- Upper half of a slide-in lithium battery pack for a camera drone, closed for good on a lower half. 40,000 a year.
- Datum: the joint plane (z = 0), the pack's front face (y = 0) and its midline.
- Lower half: 42 x 114 mm outside. A lip 0.9 mm high stands on its rim, its outer face 0.63 mm in from the outside.
- Cells: 38 mm wide, y 14 to 110, top at z 9.3. They need 2.6 mm above them to swell.
- A circuit board, 39 wide, 24 high and 1.6 thick, stands across the pack from y 6 to 7.6, centred on the joint, and must be held upright.
- A power socket, 15.6 x 8.2 mm, looks out of the front, centred at z 2.7.
- The aircraft's bay leaves 13.7 mm above the joint up to y 99.5. Behind that the pack is in the open, and fingers pull it out there.
- The case must not feed a cell fire.

The cells decide the material: flame-retardant PC-ABS. The half is a plain tray, 13.5 mm high with 1.2 mm walls, from an open-and-shut mould. That leaves 3.0 mm over the cells, which covers the swelling and thin tape, and 0.2 mm under the bay's roof.

A rebate 1 mm deep inside the rim drops over the lower half's lip with 0.06 mm to spare. It lines up the halves for welding and hides the joint. The weld is ultrasonic, and the land outside the rebate is 0.57 mm wide. If it were flat, the heat would spread over all of that width and the halves wouldn't weld reliably. So a ridge runs along its middle, 0.3 mm high, 0.35 mm wide at its foot and 0.05 mm at its tip, where the melting starts. It stops 0.5 mm short of the socket's window on each side. The ridge's section is 0.06 mm², and the gaps beside and over the lip have room for 0.11 mm², so the melt doesn't keep the halves from closing to the joint plane. Two pairs of ribs hold the board. Their gap narrows from 1.9 mm at the joint to 1.7 mm at the roof, so the board finds its way in and then has about 0.1 mm of play.

The front wall has the upper part of the socket's window, with sloping sides to release from the tool. At the rear, two ribs 24 mm wide and 0.5 mm high give the fingers a grip. They lie behind the bay's roof, so they never pass under it.

CAD program (CadQuery, mm):

```python
"""Battery case top. The pack's front face is at y = -20 here, so each y is 20 less than in the brief."""

import math
import cadquery as cq

CRADLE_Z = 99
FLIGHT_Z = 109.5
FLIGHT_BOARD = (50, -28, 36, 1.6)  # width, front and rear edge, thickness
BATTERY_W, BATTERY_H, BATTERY_Y, BATTERY_WALL = 42, 27, (-20, 94), 1.2  # leaves the taped cells 12 % to swell
XT60_BODY = (15.6, 8.2)
BATTERY_BOARD = (39, 24, 1.6)
BATTERY_BOARD_Y = -14
WELD_RIDGE = (0.35, 0.05, 0.3)  # width at the foot and the tip, height


def rounded(w, l, r, z=0):
    """A rectangle with round corners at a height."""
    outline = cq.Workplane("XY", origin=(0, 0, z)).rect(w, l).val()
    return outline.fillet2D(r, outline.Vertices()) if r else outline


def block(w, l, z0, z1, r=0, draft=1):
    """A block of w by l at z0, which narrows toward z1."""
    less = abs(z1 - z0) * math.tan(math.radians(draft))
    sections = [rounded(w, l, r, z0), rounded(w - 2 * less, l - 2 * less, r and r - less, z1)]
    return cq.Workplane(obj=cq.Solid.makeLoft(sections, True))


def both(*spots):
    """Places in plan, on both sides."""
    return [(side * x, y) for x, y in spots for side in (1, -1)]


def socket_window(way):
    """The part of the window for the battery's socket that lies above or below the weld seam."""
    high = BATTERY_PLUG_Y + way * (XT60_BODY[1] / 2 + 0.2)
    return block(XT60_BODY[0] + 1.4, 6, 0, high, draft=3.5).translate((0, BATTERY_Y[0], 0))


def battery_half(way):
    """Half of the battery's case, from its weld seam at z = 0 up or down."""
    front, rear = BATTERY_Y
    middle, high = (front + rear) / 2, way * BATTERY_H / 2
    end = ">Z" if way > 0 else "<Z"
    room = (
        block(BATTERY_W - 2 * BATTERY_WALL, rear - front - 2 * BATTERY_WALL, 0, high - way * BATTERY_WALL, 1.8)
        .edges(end)
        .fillet(0.8)
    )
    case = (
        block(BATTERY_W, rear - front, 0, high, 3)
        .edges(end)
        .fillet(2)
        .cut(room)
        .translate((0, middle, 0))
    )
    for x, y in both(*[(BATTERY_W / 2 - 2.2, BATTERY_BOARD_Y + dy) for dy in (-0.65, BATTERY_BOARD[2] + 0.65)]):  # slots for the board
        case = case.union(block(3, 1, 0, high - way * 0.8, draft=-0.5).translate((x, y, 0)))
    return case.cut(socket_window(way))


def battery_lip(inset, z0, z1):
    front, rear = BATTERY_Y
    lip = block(BATTERY_W - 2 * inset, rear - front - 2 * inset, z0, z1, 3 - inset, 0)
    return lip.translate((0, (front + rear) / 2, 0))


def weld_ridge():
    """The ridge under the rim that melts to make the weld; it stops short of the socket's window."""
    front, rear = BATTERY_Y
    foot, tip, high = WELD_RIDGE
    middle = (BATTERY_WALL / 2 - 0.03) / 2  # of the land outside the rebate
    lean = math.degrees(math.atan((foot - tip) / 2 / high))
    outside, inside = [block(BATTERY_W - 2 * inset, rear - front - 2 * inset, 0, -high, 3 - inset, draft)
                       for inset, draft in ((middle - foot / 2, lean), (middle + foot / 2, -lean))]
    return (
        outside.cut(inside)
        .translate((0, (front + rear) / 2, 0))
        .cut(block(XT60_BODY[0] + 2.4, 6, 0, -1, draft=-3.5).translate((0, front, 0)))
    )


BATTERY_PLUG_Y = FLIGHT_Z + FLIGHT_BOARD[3] + XT60_BODY[1] / 2 - CRADLE_Z - BATTERY_H / 2

top = (
    battery_half(1)
    .cut(battery_lip(BATTERY_WALL / 2 - 0.03, 0, 1))  # rebate of the weld seam
    .union(weld_ridge())
)
for dy in (-1.2, 1.2):  # grip ribs
    rib = block(24, 1.2, BATTERY_H / 2, BATTERY_H / 2 + 0.5, draft=15)
    top = top.union(rib.translate((0, BATTERY_Y[1] - 5 + dy, 0)))

result = top
```
